- Job: one side of a prosthetic elbow's fixed frame. It carries the pivot and the lock bolt. 200 a year.
- Datum: elbow axis; x forward, y up.
- Pivot: flanged bush, 17 mm outside, 9 long; flange 23 x 1 on the outer side.
- Lock bolt's guide: 8 mm outside, 12 long, at radius 19.5, 145°.
- Stop pin: 5 mm, at radius 19, 325°.
- Turntable: flat face at y = 25.2. M4 screws come through it at x = -9 and 12, and 3 mm dowels at x = -15.5 and 18.5.
- Motor plate on the inner face: a tab 2.5 x 8.5, upright, 1.4 proud, centred at (-3.75, 17).
- Room: 7.7 mm between motor plate and lock quadrant; housing radius 24.3, with locating ribs at x = ±23.3.
- Load: 65 N m, or 3.33 kN on the bolt, centred 2.2 mm outside the outer face. Dry and greased.

Bolt and stop pin decide the material. The bolt's load overhangs the cheek, so the guide's seat is pressed hardest at its outer edge. Over a thickness of 7.5 mm the mean pressure is 3,330 / (8 x 7.5) = 56 MPa. The 6 mm from load to mid-thickness raises the edge to about 320 MPa, against some 500 for 7075-T6.

The stop pin's seat is pressed harder. At either end of the elbow's range the quadrant meets the pin, which can then take the whole 65 N m: 65,000 / 19 = 3,420 N, with the same overhang. The mean is 3,420 / (5 x 7.5) = 91 MPa, and the edge bears 91 x (1 + 6 x 6 / 7.5) = about 530 MPa. That is over the 500 at which the alloy yields in tension, but under its bearing yield round a pin, about 700. So the seat holds, with far less in hand than the guide's, and a softer alloy won't do.

I mill it from plate in three set-ups. The 7.5 mm leaves 0.2 mm to the quadrant. A recess 0.9 deep takes the bush's flange, which stands 0.1 proud as the thrust face.

The outline is a half circle of 23.3 mm radius with straight sides up to the turntable, so the housing's ribs centre on it. Guide and stop-pin holes are reamed 0.02 under size for a press fit. The top edge has two M4 threads and two reamed dowel holes at mid-thickness; the dowels keep the bore in line with the opposite cheek. A shallow round-ended slot takes the motor plate's tab.

The model, in build123d:

```python
"""Lock cheek."""

import math
from build123d import *

HUMERAL_X = 1.5  # turntable axis in front of the elbow axis
DECK = 25.2
CHEEK_R, CHEEK_SCREW_X, CHEEK_DOWEL_X, CHEEK_DOWEL = 23.3, 10.5, 17, (3, 8, 2.3)  # the dowel's diameter, length and height above the cheek
LOCK_CHEEK = (-13.5, -6)
BUSH, BUSH_RECESS = (15, 17, 9, 23), 0.9  # bore, seat, length, flange
LOCK_R = 19.5
LOCK_ANGLE = 145
STOP_R = 19
STOP_D = 5
GUIDE_D = 8
LOCK_MOTOR_AT = (-2.5, 0.7, 17)
LOCK_TAB = (6, 2.5, 1.4)
TIGHT = 0.02  # a dowel's hole is this much under its size
Y = Vector(0, 1, 0)
Z = Vector(0, 0, 1)
PITCH = {2: 0.4, 2.5: 0.45, 3: 0.5, 3.5: 0.6, 4: 0.7, 6: 0.5}  # M6 is the motors' fine thread


def polar(r, angle, centre=(0, 0)):
    return centre[0] + r * math.cos(math.radians(angle)), centre[1] + r * math.sin(math.radians(angle))


def corners(points):
    """The corners of a profile whose points may carry a chamfer."""
    out = []
    for before, point, after in zip(points[-1:] + points[:-1], points, points[1:] + points[:1]):
        if len(point) == 2:
            out.append(point)
        else:
            out += [tuple(p + (q - p) * point[2] / math.dist(point[:2], other[:2]) for p, q in zip(point[:2], other)) for other in (before, after)]
    return out


def profile(points):
    """Half a section through a turned piece."""
    return Face(Wire.make_polygon([(r, 0, z) for r, z in corners(points)]))


def belt(a, ra, b, rb):
    """Two circles and the tangents between them."""
    way = math.degrees(math.atan2(b[1] - a[1], b[0] - a[0]))
    side = math.degrees(math.acos((ra - rb) / math.dist(a, b)))
    p, q, r, s = polar(ra, way + side, a), polar(ra, way - side, a), polar(rb, way - side, b), polar(rb, way + side, b)
    return Face(Wire([Edge.make_three_point_arc(p, polar(ra, way + 180, a), q), Edge.make_line(q, r), Edge.make_three_point_arc(r, polar(rb, way, b), s), Edge.make_line(s, p)]))


def spun(points, start=(0, 0, 0), way=Z):
    return Plane(start, z_dir=way) * Solid.revolve(profile(points), 360, Axis.Z)


def remove(*solids):
    for solid in solids:
        add(solid, mode=Mode.SUBTRACT)


def hole(at, way, d, depth, tap=0, sink=0, ream=False):
    """A drilled hole; tap is the thread's length, sink the diameter of a countersink."""
    return dict(at=tuple(Vector(at)), way=tuple(Vector(way)), d=d, depth=depth, tap=tap, sink=sink, ream=ream)


def drill(holes):
    for h in holes:
        r = h["d"] / 2
        core = r - PITCH[h["d"]] / 2 if h["tap"] else r
        mouth = [(h["sink"] / 2, 0), (r, h["sink"] / 2 - r)] if h["sink"] else [(r, 0)]
        thread = [(r, h["tap"]), (core, h["tap"])] if h["tap"] else []
        remove(spun([(0, 0), *mouth, *thread, (core, h["depth"]), (0, h["depth"] + 0.6 * core)], h["at"], h["way"]))


BOLT_AT, STOP_AT = polar(LOCK_R, LOCK_ANGLE), polar(STOP_R, LOCK_ANGLE + 180)
TAB_DEPTH = 1.6


def cheek_outline():
    with BuildSketch() as sketch:
        with BuildLine():
            ThreePointArc((-CHEEK_R, 0), (0, -CHEEK_R), (CHEEK_R, 0))
            FilletPolyline((CHEEK_R, 0), (CHEEK_R, DECK), (-CHEEK_R, DECK), (-CHEEK_R, 0), radius=1)
        make_face()
    return sketch.sketch.face()


def lock_tab(centre, play=0.0):
    return belt(*(v for side in (-1, 1) for v in ((centre[0], centre[1] + side * LOCK_TAB[0] / 2), LOCK_TAB[1] / 2 + play)))


def tab_slot():
    """Takes the lock plate's tab."""
    return lock_tab((LOCK_MOTOR_AT[0] - LOCK_TAB[1] / 2, LOCK_MOTOR_AT[2]), 0.03)


def cheek(span, outer):
    """A side of the frame, drawn from its inner face; outer is the way of z toward its bush's flange."""
    t = span[1] - span[0]
    with BuildPart() as plate:
        extrude(cheek_outline(), t, dir=Z * outer)
        remove(spun([(0, -1), (BUSH[1] / 2, -1), (BUSH[1] / 2, t - BUSH_RECESS, 0.5), (BUSH[3] / 2 + 0.2, t - BUSH_RECESS), (BUSH[3] / 2 + 0.2, t + 1), (0, t + 1)], way=Z * outer))
        extrude(tab_slot(), TAB_DEPTH, dir=Z * outer, mode=Mode.SUBTRACT)
        drill(cheek_edge_holes(span, outer))
    return plate.part


def cheek_edge_holes(span, outer):
    """Screws hold each cheek to the turntable, and dowels keep the two bores in line."""
    place = lambda x: (HUMERAL_X + x, DECK, outer * (span[1] - span[0]) / 2)
    d, length, proud = CHEEK_DOWEL
    return [h for side in (-1, 1) for h in (hole(place(side * CHEEK_SCREW_X), -Y, 4, 10, tap=8.3), hole(place(side * CHEEK_DOWEL_X), -Y, d - TIGHT, length - proud + 0.8, ream=True))]


LOCK_CHEEK_HOLES = [hole((*at, LOCK_CHEEK[1] - LOCK_CHEEK[0]), -Z, d, 9.5, ream=True) for at, d in ((BOLT_AT, GUIDE_D - TIGHT), (STOP_AT, STOP_D - TIGHT))]

with BuildPart() as plate:
    add(cheek(LOCK_CHEEK, 1))
    drill(LOCK_CHEEK_HOLES)

result = plate.part
```
